Design the insert that closes the cylinder of a 3.5 cc glow engine and holds its plug. Heights are from the liner's top face, upward positive.

- Cylinder bore 16.03 mm; piston crown at -2.85 at top centre, flat. Clearance over it 0.5 to 0.7 mm.
- Geometric compression 9:1 to 14:1.
- The insert rests on a 0.3 mm sealing ring, 16.2 to 21.6 mm in diameter.
- A cooling head presses on it from +2.8. The head has a 13 mm central bore up to +9.0, and a 42 mm recess round the insert below +2.8.
- Four M3 screws pass on a 30 mm circle.
- Plug: M8 x 0.75, 60 degree cone from 5 to 7 mm; its thread runs from 4.4 to 8.7 mm above the cone's tip.
- Gas at 60 bar, hot; heat must pass to the head.
- 5,000 a year.

7075-T6 gives the plug a strong thread, though lasting heat softens it, and conducts heat well. Everything that matters is round, so the button is turned, with spigot, seat and bowl cut in one chucking; only the four 3.4 mm screw holes are drilled afterwards.

The 15.98 mm spigot centres it in the bore and stops 0.6 mm above the crown. Its flat rim runs from 11 to 15.4 mm diameter, 45% of the bore's area, and squeezes the charge into a bowl 3.3 mm deep under the plug. Gap and bowl hold about 0.34 cc, which gives 11:1.

The flange is 36 mm across and 2.5 mm thick. It takes the screws, and the head presses on its upper face to draw heat off. A 12.95 mm neck rises through the head's bore to +9.8, so the plug has 4.3 mm of engaged thread above its cone seat, with 2.5 mm of wall around it.

CAD program (CadQuery, mm):

```python
"""Head button. z is measured up from the crankshaft's axis; the liner's top face, the brief's datum, is at z = 48.5."""

from math import cos, radians, sin, sqrt
import cadquery as cq

STROKE = 17.3
ROD = 30
CROWN = 7
SQUISH = 0.6
THROW = STROKE / 2


def crown_height(angle):
    """The piston's crown above the shaft, at a crank angle after top centre."""
    return THROW * cos(radians(angle)) + sqrt(ROD**2 - (THROW * sin(radians(angle))) ** 2) + CROWN


TDC = round(crown_height(0), 2)
HEAD_SCREWS = [(15 * cos(radians(a)), 15 * sin(radians(a))) for a in (45, 135, 225, 315)]
LINER_TOP = 48.5
SHIM = 0.3
HEAD_SEAT, BUTTON_TOP, BOWL_TOP, PLUG_TAP = 51.3, 58.3, 49.55, 52.8
BUTTON = [(15.4, TDC + SQUISH), (15.98, TDC + SQUISH + 0.3), (15.98, LINER_TOP + SHIM), (36, LINER_TOP + SHIM), (36, HEAD_SEAT), (12.95, HEAD_SEAT),
          (12.95, BUTTON_TOP - 0.4), (12.15, BUTTON_TOP)]
BOWL = [(11, TDC + SQUISH), (5, BOWL_TOP, -5.5)]
PLUG_SEAT = [(7.2, BOWL_TOP + 1.9), (5, BOWL_TOP)]  # turbo plug, M8 x 0.75 with a 60 degree cone
SCREW_HOLE = 3.4


def turned(contour):
    """The solid of revolution inside a contour."""
    profile = cq.Workplane("XZ").moveTo(0, contour[0][1])
    for d, z, *radius in contour:
        if radius:
            profile = profile.radiusArc((d / 2, z), radius[0])
        else:
            profile = profile.lineTo(d / 2, z)
    return profile.lineTo(0, contour[-1][1]).close().revolve(360, (0, 0), (0, 1))


button = (
    turned(BUTTON)
    .cut(turned(BOWL))
    .cut(turned([(8, BUTTON_TOP), (8, PLUG_TAP), (PLUG_SEAT[0][0], PLUG_TAP), *PLUG_SEAT]))
)
screw_holes = (
    cq.Workplane("XY", origin=(0, 0, HEAD_SEAT))
    .pushPoints(HEAD_SCREWS)
    .circle(SCREW_HOLE / 2)
    .extrude(-3)
)

result = button.cut(screw_holes)
```
